- Roll control surface at the rear edge of a drone's wing, 344 mm long.
- Datum: the hinge line, seen from above, and the wing's flat underside.
- The wing's top surface is 22.4 mm high at the hinge and falls straight to 3 mm at the trailing edge, 70 mm behind. The aileron continues it.
- It hangs on a flexible tape along the top edge and swings 25° each way. The wing's rear face below the hinge is upright.
- A control horn with a foot of 14 × 22 mm sits under it at mid-length, from 17 to 39 mm behind the hinge. It brings up to 0.6 N m.
- Air load at 20 m/s: 5.9 N, or 0.21 N m about the hinge.
- Twenty a year; dry outdoor use.

Swinging down by 25° brings the lower front edge toward the wing's upright face. The front is therefore bevelled by 32° below a 1 mm land at the top, which leaves 7° between bevel and wing at full travel; the land's lower corner just touches the wing there. The underside so begins 13.8 mm behind the hinge, still ahead of the horn's foot. A gap of 0.5 mm at the top lets the tape flex.

The surface is routed from rigid foam, from both sides. It stays solid: 737 mm² × 344 mm × 150 kg/m³ is only 38 g, and cells would save little while weakening a piece that is driven from one point at its middle.

The horn's foot sits in a pocket 1 mm deep with 0.2 mm of play all round. The pocket sets the horn's place and angle while the glue cures, and its edges help to carry the push of the link.

The model, in CadQuery:

```python
"""Aileron."""

import math
import cadquery as cq

PLAY = 0.2
CHORD, TRAILING_EDGE = 300, 3
WING_TOP = [(0, 12), (7, 25), (30, 37), (60, 43), (90, 45), (150, 40), (210, 28)]  # after NACA 4415, straight behind the last point
HINGE_Y = 230
HINGE_GAP = 0.5
BEVEL = 32
AILERON = 344
AILERON_HORN_START = 17
HORN_LENGTH = 22
HORN_WIDTH = 14
HORN_SUNK = 1
HORN_R = 3
TOP_SLOPE = (TRAILING_EDGE - WING_TOP[-1][1]) / (CHORD - WING_TOP[-1][0])


def wing_height(y):
    """Of the straight rear part of the section."""
    return TRAILING_EDGE - TOP_SLOPE * (CHORD - y)


def flap_section(top):
    """From the hinge line; the front is bevelled away below the tape."""
    front, height = top[0]
    bottom_front = front + (height - 1) * math.tan(math.radians(BEVEL))
    return (
        cq.Workplane("YZ")
        .polyline([(bottom_front, 0), (top[-1][0], 0), *top[::-1], (front, height - 1)])
        .close()
    )


def aileron_section():
    return flap_section([(HINGE_GAP, wing_height(HINGE_Y + HINGE_GAP)), (CHORD - HINGE_Y, TRAILING_EDGE)])


def horn_seat(start, play=0.0):
    return (
        cq.Workplane("XY")
        .center(0, start + HORN_LENGTH / 2)
        .rect(HORN_WIDTH + 2 * play, HORN_LENGTH + 2 * play)
        .extrude(HORN_SUNK)
        .edges("|Z")
        .fillet(HORN_R + play)
    )


aileron = aileron_section().extrude(AILERON / 2, both=True)
aileron = aileron.cut(horn_seat(AILERON_HORN_START, PLAY))

result = aileron
```
